This hollow shaft drives a bevel gear in a robot's wrist, while a 14 mm shaft for another axis turns inside it. Counted back from the gear pair's apex: the inner shaft's front bearing ends at 36 mm; the gear's 25 mm bore with a 4 mm keyway runs from 43 to 57.5, behind a 29.5 mm recess that begins at 37 and opens through that bearing's 28 mm seat, and a 0.5 mm shim follows; two 25x47x12 bearings begin at 58 and 148 with a loose spacer between them; a 35x47x7 lip seal lies from 164 to 171; and a drive tube with a 31-tooth, module 1 internal spline covers 180 to 212.5. The rear end also houses the inner shaft's 14x22x4 seal, from 194.7, and its 12x24x6 bearing, from 202.7. Peak torque is 21 N m both ways, at 2,100 rpm, and 300 are needed a year.

Gear, shim, both bearings and their spacer have to act as one stiff stack, so I clamp them between a 30 mm shoulder behind the rear bearing and a nut on an M20x1 thread at the front. The nut is made for this place, 27.5 mm across, since a standard lock nut's 32 mm would neither pass the 28 mm seat nor fit the gear's recess. The thread's undercut, 18.4 mm over a 15 mm bore, bears 10 kN of clamping at 112 MPa.

The bearing seats are ground to 25.01 mm, the gear's to 24.99 so that it comes off by hand when its shim is changed. Between the bearings the shaft drops to 24.7. A keyseat backs up the clamping.

At the rear follow the 35 mm seal journal with its 20° cone, a neck for the hob's run-out and the 28 mm spline. Its 33 mm tips are smaller than the journal, but 1 mm over the 32 mm at which a lip's lead-in should begin, so the seal is slid across the teeth on a thin sleeve. Inside, the bore steps up for the inner shaft's seal, bearing and snap ring. The seal's rubber is up to 0.3 mm larger than its 22 mm seat, and a sharp mouth would shave it, so the seat has a lead-in 1 mm long that opens to 22.6 mm. That leaves a shoulder 0.7 mm wide for the bearing. The thinnest wall is 1.65 mm, where 21 N m makes 12 MPa.

It is 175 mm long, turned from hardened and tempered 42CrMo4 and drilled from both ends.

CAD program (FreeCAD, mm):

```python
"""J5 wrist shaft. Its front end is z = 0, 37 mm behind the gear pair's apex, and z runs to the rear."""

import math
import FreeCAD as App
import Part
from FreeCAD import Vector

LEAD = 0.5  # lead-in chamfer of bores, pilots and shaft ends
CONE = 20  # degrees, of the lead-in over which a seal's lip is pushed
TIGHT = 0.01  # goes on a shaft that is pressed into its bore


def cone_length(d, tip):
    return (d - tip) / 2 / math.tan(math.radians(CONE))


def stepped(outside, inside, start=0, lead=LEAD, cones={}):
    """Half section of a turned piece from steps (diameter, z at which it ends), with each sharp edge chamfered whose two sides are longer than 2.2 leads.
    Cones gives the z of each shoulder over which a seal's lip passes, and the diameter at which its lead-in begins."""
    def corners(steps):
        return [Vector(d / 2, 0, z) for (d, end), begin in zip(steps, [start, *(z for _, z in steps)]) for z in (begin, end)]

    points = corners(outside) + corners(inside)[::-1]
    section = []
    for k, here in enumerate(points):
        a, b = here - points[k - 1], points[(k + 1) % len(points)] - here
        if here.z in cones and 2 * here.x > cones[here.z]:
            tip = cones[here.z]
            section += [here - Vector(0, 0, cone_length(2 * here.x, tip)), Vector(tip / 2, 0, here.z)]
        elif a.cross(b).y < 0 and min(a.Length, b.Length) > 2.2 * lead:
            section += [here - a * (lead / a.Length), here + b * (lead / b.Length)]
        else:
            section.append(here)
    return section


SPLINE_PLAY = 0.02
PRESSURE_ANGLE = math.radians(20)


def spline_points(module, teeth, z, play=SPLINE_PLAY):
    """The outline of the teeth, with a tooth on +x. Their short involute flanks are drawn straight."""
    slope = math.tan(PRESSURE_ANGLE - math.pi / 2 / teeth)
    side = [(module * (teeth / 2 + rise), module * (math.pi / 4 - rise * slope) - play / 2) for rise in (-1.25, 1.2)]
    tooth = [Vector(x, -y, z) for x, y in side] + [Vector(x, y, z) for x, y in side[::-1]]
    return [App.Rotation(Vector(0, 0, 1), 360 * k / teeth).multVec(p) for k in range(teeth) for p in tooth]


OUTER_D, JOURNAL_D = 25, 35  # the J5 shafts and their seals
KEY_WIDTH = 4
KEY_LENGTH = 12
KEY_IN_SHAFT = 2.5
J5_MODULE, J5_SPLINE_TEETH = 1, 31
J5_SPLINE_TIP = J5_MODULE * (J5_SPLINE_TEETH + 2)
J5_NECK = (28.3, 12)  # diameter and length of the neck that lets the hob run out
BEARINGS = {"6901": (12, 24, 6)}
J6_SEAL = (14, 22, 4)
J6_SEAL_MOUTH = (22.6, 1)  # diameter and length of the lead-in by which that seal's rubber enters its seat
SEAL_TIPS = {35: 32}  # DIN 3760: the diameter at which a shaft's lead-in cone begins
BORE_CLIP = (24, 25.2, 1.2)
BORE_CLIP_LAND = 2
GROOVE_WIDTH = {1.2: 1.3}
J5_WRIST_END = 175
STUB_BEARING, STUB_SEAL = BORE_CLIP_LAND + GROOVE_WIDTH[BORE_CLIP[2]] + BEARINGS["6901"][2], 4  # the depth of the bearing in a J5 shaft's end, and the gap to the seal under it
J5_TEETH = 28
OUTER_FIT = OUTER_D + TIGHT
SNUG = 0.01  # comes off a ground seat on which a gear is pushed by hand
NUT_THREAD = (20, 1, 6)


def keyseat(z, d):
    """A keyseat on +x in a shaft of diameter d, with its middle at z."""
    r = KEY_WIDTH / 2
    y0, z0 = (KEY_WIDTH + 0.002) / 2 - r, KEY_LENGTH / 2 - r
    arcs = []
    for u, v, start in ((y0, z0, 0), (-y0, z0, 90), (-y0, -z0, 180), (y0, -z0, 270)):
        centre = Vector(d / 2 - KEY_IN_SHAFT, u, z + v)
        angles = [math.radians(start + turn) for turn in (0, 45, 90)]
        arcs.append([centre + Vector(0, r * math.cos(a), r * math.sin(a)) for a in angles])
    edges = []
    for k, arc in enumerate(arcs):
        edges.append(Part.Arc(*arc).toShape())
        edges.append(Part.makeLine(arc[2], arcs[(k + 1) % 4][0]))
    return Part.Face(Part.Wire(edges)).extrude(Vector(KEY_IN_SHAFT + 0.5, 0, 0))


def splined(start, end):
    """The gaps between the shaft's teeth."""
    points = spline_points(J5_MODULE, J5_SPLINE_TEETH, start)
    teeth = Part.Face(Part.makePolygon(points + points[:1])).extrude(Vector(0, 0, end - start))
    return Part.makeCylinder(J5_SPLINE_TIP / 2 + 1, end - start, Vector(0, 0, start)).cut(teeth)


def seal_mouth(z, d, mouth, length):
    """The lead-in of a bore of diameter d, which opens to the diameter mouth at z. Its cone is cut past both ends."""
    rise = (mouth - d) / 2
    return Part.makeCone(d / 2 - rise, mouth / 2 + rise, 3 * length, Vector(0, 0, z - 2 * length))


def j5_stub(end):
    """The end of a J5 shaft that takes the tube: seal journal, neck and spline outside; inside, the J6 shaft's seal and bearing, and a circlip's groove."""
    (neck, length), (bore, clip, thickness), seat, land = J5_NECK, BORE_CLIP, end - STUB_BEARING, end - BORE_CLIP_LAND
    inside = [(15, seat - STUB_SEAL - J6_SEAL[2]), (J6_SEAL[1], seat), (bore, land - GROOVE_WIDTH[thickness]), (clip, land), (bore, end)]
    return [(JOURNAL_D, end - J5_TEETH - length), (neck, end - J5_TEETH), (J5_SPLINE_TIP, end)], inside


def journal_cone(steps, d):
    """The lead-in at the far end of a shaft's seal journal."""
    return {end: SEAL_TIPS[d] for size, end in steps[0] if size == d}


LARGE_BEVEL_KEY = 14
J5_WRIST_SHAFT = (
    [(NUT_THREAD[0], 5.5), (18.4, 7), (OUTER_D - SNUG, 20.5), (OUTER_FIT, 36), (24.7, 108), (OUTER_FIT, 123), (30, 125), *j5_stub(J5_WRIST_END)[0]],
    j5_stub(J5_WRIST_END)[1],
)
J5_WRIST_CUTS = [
    keyseat(LARGE_BEVEL_KEY, OUTER_D),
    splined(J5_WRIST_END - J5_TEETH, J5_WRIST_END),
    seal_mouth(J5_WRIST_END - STUB_BEARING, J6_SEAL[1], *J6_SEAL_MOUTH),
]

section = stepped(*J5_WRIST_SHAFT, cones=journal_cone(J5_WRIST_SHAFT, JOURNAL_D))
shaft = Part.Face(Part.makePolygon(section + section[:1])).revolve(Vector(0, 0, 0), Vector(0, 0, 1), 360)

result = shaft.cut(J5_WRIST_CUTS).removeSplitter()
Part.show(result)
```
